Two level plates, one above the other with 45 mm over their outer faces, guide the load receiver of a balance so that it moves only up and down; at 8,000 balances a year that makes 16,000 of one design. Distances run forward from the pan's axis: the receiver's front face is at 6 mm and the fixed frame begins at 54 mm, and each plate joins both through hinge strips, 26.5 mm to each side, that have 8 mm square clamps and must bend over a free length of 5 mm. The strips lie on top of the upper plate and under the lower one, and are easily twisted while their screws are tightened. A load of 1.18 N standing 30 mm off centre pulls or pushes each plate in its own plane, and a cup 33 mm across, centred on the axis, has its foot level with the upper plate's top face.

Between receiver and frame there are 48 mm, and two free strip lengths take 10, so the plate is 38 mm long. The off-centre load puts only 1.18 x 30 / 45 = 0.8 N into it, in its own plane, where a flat sheet is stiff. I stamp it from 3 mm 5052 aluminium. That thickness gives an M3 screw six turns of thread.

The outline is an H, 62 mm wide. Its four limbs are 10 mm wide and carry the 8 mm clamps right to the plate's ends, where the strips start to bend. Between the limbs the edge steps back by 9 mm. A straight edge would lie 11 mm from the axis and run under the cup, which reaches out to 16.5 mm; the recessed edge is at 20 mm and clears it.

Both ends are alike and the threads go right through, so one plate serves above and below, either way round. Two 4 mm holes, 18 mm to each side of the centre, take pins that hold the plate while the strips are tightened.

The part in OpenSCAD (millimetres):

```openscad
// Guide plate. The origin is the plate's own centre, 30 mm forward of the pan's axis, with one broad face on z = 0.
// column_y, guide_ends and guide_eyes are measured from the pan's axis, negative forward.

$fn = 96;

cell_x = 31;
receiver_y = 6;
column_y = [-66, -54];
strip_w = 8;
low_screw = 14;
high_screw = 27;
span = high_screw - low_screw;
guide_x = 26.5;
guide_t = 3;
guide_ends = [strip_w / 2 - receiver_y, column_y[1] - strip_w / 2];  // the flexures' screws in receiver and chassis
guide_eyes = [guide_ends[0] - span, guide_ends[1] + span];  // and in the guide plates
eps = 0.01;

// The right half of an outline, and its mirror image.
function both(half) = concat(
    half,
    [for (i = [len(half) - 1 : -1 : 0]) [-half[i][0], half[i][1]]]
);

guide_l = guide_eyes[0] - guide_eyes[1] + strip_w;
guide_edge = both([
    [13, 9 - guide_l / 2],
    [21, -guide_l / 2],
    [cell_x, -guide_l / 2],
    [cell_x, guide_l / 2],
    [21, guide_l / 2],
    [13, guide_l / 2 - 9]
]);
outer_r = 2;
inner_r = 4;
guide_holes = [for (s = [-1, 1], t = [-1, 1]) [s * guide_x, t * (guide_l - strip_w) / 2]];
jig_holes = [for (s = [-1, 1]) [s * 18, 0]];  // pins hold the plate here while its strips are tightened

module outline() {
    offset(r = outer_r) offset(delta = -outer_r)
        offset(r = -inner_r) offset(delta = inner_r)
            polygon(guide_edge);
}

module holes(places, r) {
    for (p = places)
        translate([p[0], p[1], -eps])
            cylinder(r = r, h = guide_t + 2 * eps);
}

module plate() {
    difference() {
        linear_extrude(guide_t) outline();
        holes(guide_holes, 1.5);  // M3
        holes(jig_holes, 2);
    }
}

plate();
```
